An aluminium rack inside a greased Ø125 aluminium cylinder is pushed against the wall with up to 4.6 kN by the pinion it drives, and needs a sliding pad between. The rack's back is 22 mm wide, lies 60.5 mm from the cylinder's axis and may be pocketed 2 mm deep; the push always enters opposite the pinion's axis while the rack travels 56.5 mm past it. Make 1,000 a year.

Aluminium on aluminium would seize, so the pad is nylon, PA6. It has the same curved shape a thousand times a year, which suits a small mould.

The push must stay over the pad through the whole stroke. At 67.8 long it covers the 56.5 of travel with about 11 to spare, shared between both ends. At 13.5 wide, in a pocket of 14, it leaves 4 mm of the rack's back on each side to hold it. That gives about 875 mm², so 5.3 MPa on average, and more at the pad's end when the push sits near it.

The flat face lies in the pocket. The other is curved to Ø124.7, to bear across its width on the bore. It is 3.85 thick in the middle, so nearly 2 stands out of the pocket. Round ends let a plain end mill cut the pocket.

The pad is smaller than its 70 by 14 pocket because PA6 can grow by 3% in wet, warm air. With only 0.1 of play it would become 72 by 14.3, so 2 too long and 0.3 too wide: it would wedge there and could bow against the bore. At 67.8 by 13.5 it grows to 69.8 by 13.9 and stays free. Its thickness grows too, from 3.85 to 3.97, and the pocket's floor lies 4 from the bore; a pad 3.95 thick would reach 4.07 and be pinched. While it is dry the pad can slide 2.2 along the pocket, and the push still stays over it.

CAD program (build123d, mm):

```python
"""Guide plate. It carries the rack's side thrust; its back has the bore's curve.

Its flat face lies on z = 0; the cylinder's axis runs along x at z = -58.5.
"""

from build123d import *

BORE = 125
PLATE_L = 67.8  # its pocket is 70 by 14, as PA6 can grow by 3% in wet, warm air
PLATE_W = 13.5
PLATE_FLOOR = 58.5
GUIDE_PLAY = 0.3  # on the bore's diameter, so that the pad can grow in thickness too
UP = (Align.CENTER, Align.CENTER, Align.MIN)
TO_RIGHT = Rot(0, 90, 0)


def disc(d, z0, z1, mode=Mode.ADD):
    """A round disc between two heights; with Mode.INTERSECT only what lies inside it is kept."""
    with Locations((0, 0, min(z0, z1))):
        Cylinder(d / 2, abs(z1 - z0), align=UP, mode=mode)


with BuildPart() as plate:
    with BuildSketch():
        SlotOverall(PLATE_L, PLATE_W)
    extrude(amount=BORE / 2 - PLATE_FLOOR)
    with Locations(Pos(0, 0, -PLATE_FLOOR) * TO_RIGHT):
        disc(BORE - GUIDE_PLAY, -PLATE_L, PLATE_L, Mode.INTERSECT)

result = plate.part
```
